Needed: the part that holds a crawler's magnetic wheel on its axle, 400 a year. It sits on the flat floor, 40 mm across, of a recess 2.5 mm deep in the wheel's outer disc. Measured from that floor, the 12 mm axle ends 0.5 mm below, with an M5 thread in its centre. The disc has six M2 threads, 4.5 mm deep, on a 16.6 mm circle. Disc and axle are keyed together. If the wheel's side snaps onto steel, pulling it free puts up to 290 N along the axle. The part is the outermost face of the wheel, gets wet and scraped, and must come off with ordinary hex keys.

A plain disc does this: 24 mm across and 4.5 mm thick, turned from stainless 303, then drilled and countersunk. It needs no coating that scraping could remove.

An M5 countersunk screw in the middle draws it towards the axle. The axle ends 0.5 mm short, so the cap presses on the wheel and not on the axle. Below the countersink 1.65 mm of metal is left; round a 5.5 mm hole that is 28 mm², or 10 MPa of shear at 290 N.

Six M2 countersunk screws tie the cap to the keyed disc, so it can't turn on the axle and work the centre screw loose. Their countersinks fit between the M5 one and the rim, with 0.46 mm of land on the inside. All the heads lie flush, and the outer edge has a 0.6 mm chamfer, so little can catch.

CAD program (CadQuery, mm):

```python
"""Wheel cap."""

import cadquery as cq

CLEAR = {2: 2.4, 2.5: 2.9, 3: 3.4, 4: 4.5, 5: 5.5}
CAP_D = 24
CAP_T = 4.5
CAP_PCD = 16.6

r = CAP_D / 2
cap = (
    cq.Workplane("XY")
    .circle(r)
    .extrude(CAP_T)
    .faces(">Z")
    .edges()
    .chamfer(0.6)
)
cap = (
    cap.faces(">Z")
    .workplane(origin=(0, 0, CAP_T))
    .cskHole(CLEAR[5], 2.24 * 5, 90)
)
cap = (
    cap.faces(">Z")
    .workplane(origin=(0, 0, CAP_T))
    .polarArray(CAP_PCD / 2, 30, 360, 6)
    .cskHole(CLEAR[2], 2.24 * 2, 90)
)

result = cap
```
